A robot's side panels are 3 mm ABS skins that stand clear of an aluminium cargo liner, with 28.5 mm between the liner's outer face and the skin's inner face. Twelve stand-offs per robot, 1,200 a year, bridge this gap. Each receives an M4 × 10 screw that comes through the 1.5 mm liner from inside, and no fastener may show on the skin. Some also pass through a 14 mm hole in a second sheet that lies against the liner. Someone pulling at the panel's edge may load one with 30 N, and the panels come off for service.

Since nothing may show outside, the stand-off is bonded to the skin. ABS on ABS bonds well, and a 22 mm foot gives 380 mm² of joint: 30 N is 0.08 MPa.

It is 28.4 mm high, leaving 0.1 mm for adhesive. The foot is 3 mm thick and runs by a short cone into a 12 mm stem, which passes the 14 mm hole with 1 mm all round. A small chamfer at the tip helps it find that hole.

Panels that come off again need metal threads, so the tip has a 5 mm bore for a melted-in M4 insert 8 mm long. The bore is 12.5 mm deep, because the screw reaches 8.5 mm in. That leaves 3.5 mm of plastic round the insert. The shape is round throughout, so it is turned from rod and parted off, with no mould to pay for.

The part in build123d (millimetres):

```python
"""Side boss."""

from build123d import *

WALL = 3
CAB_HW = 215
PROFILE = 20
POSTS_X = 195
LINER_T = 1.5
LINER_X = POSTS_X - PROFILE / 2 - 2 * LINER_T
GLUE = 0.1


def boss_outline(high):
    """A stand-off that is bonded by its foot to a skin; its tip at z = 0 takes an insert."""
    return [(5, 0), (11, 0), (12, -0.5), (12, 6 - high), (18, 3 - high), (22, 3 - high), (22, -high), (0, -high), (0, -14), (5, -12.5)]


SIDE_BOSS_H = CAB_HW - WALL - GLUE - LINER_X - LINER_T
points = boss_outline(SIDE_BOSS_H)

with BuildPart() as body:
    with BuildSketch(Plane.XZ):
        with BuildLine():
            Polyline(*[(d / 2, z) for d, z in points], close=True)
        make_face()
    revolve(axis=Axis.Z)

result = body.part
```
